A carrying handle is fixed to a thin steel drum by one 5 mm solid rivet at each end. The drum's wall is only 0.5 mm and would buckle, so something inside must spread each rivet's load. There are four rivets on a stove, which makes 200,000 pieces a year.

Take the rivet's axis as the datum. The drum's bore is 241 mm. From 13 to 31 mm above the rivet, its wall bulges outward by 1.3 mm in a bead that runs all round. The next rivet is 83 mm away along the wall. Behind the piece lies soft ceramic fibre, which gives way. Other parts begin 60 mm above the rivet.

Each rivet carries 50 N upward, acting 50 mm outside the wall, so it also tries to tilt. The place is warm and dry.

The tilting moment is 50 N × 50 mm = 2.5 N·m, far too much for the bare wall round a rivet. A plate of 2 mm 430 stainless, 30 × 64 mm, takes it up. Lifting tips the plate's upper end inward, off the wall, and presses its lower part outward, so it is the 28 mm below the rivet that pass the moment on to the wall.

It reaches 36 mm above the rivet. This bridges the bead and ends on about 5 mm of plain wall beyond it. That end carries nothing in lifting. It bears only when the handle is pushed down, which tilts the rivet the other way; a plate ending in the bead would then have nothing to press on there. Below the rivet it reaches 28 mm.

Even if the whole moment crossed the section at the hole, the stress would be 2,500 / 16.5 = 150 MPa, under the yield of about 250 MPa.

The outline and the 5.2 mm hole are punched in one stroke. The plate is then rolled to the drum's bore, so it lies flat against the wall before the rivet is set.

The model, in CadQuery:

```python
"""Backing plate."""

from math import degrees
import cadquery as cq

THIN = 0.5
SHELL_R = 121
BORE_R = SHELL_R - THIN
HANDLE_HOLE = 5.2
PLATE_W, PLATE_T, PLATE_BELOW, PLATE_ABOVE = 30, 2, 28, 36  # behind each rivet, so that the shell does not buckle
PLATE_R = BORE_R - PLATE_T
PLATE_ARC = degrees(PLATE_W / (PLATE_R + PLATE_T / 2))

plate = (
    cq.Workplane("XZ")
    .moveTo(PLATE_R, -PLATE_BELOW)
    .rect(PLATE_T, PLATE_BELOW + PLATE_ABOVE, centered=False)
    .revolve(PLATE_ARC, (0, 0, 0), (0, 1, 0))
    .rotate((0, 0, 0), (0, 0, 1), -90 - PLATE_ARC / 2)
)
handle_hole = (
    cq.Workplane("XZ", origin=(0, -BORE_R, 0))
    .circle(HANDLE_HOLE / 2)
    .extrude(-2 * PLATE_T)
)

result = plate.cut(handle_hole)
```
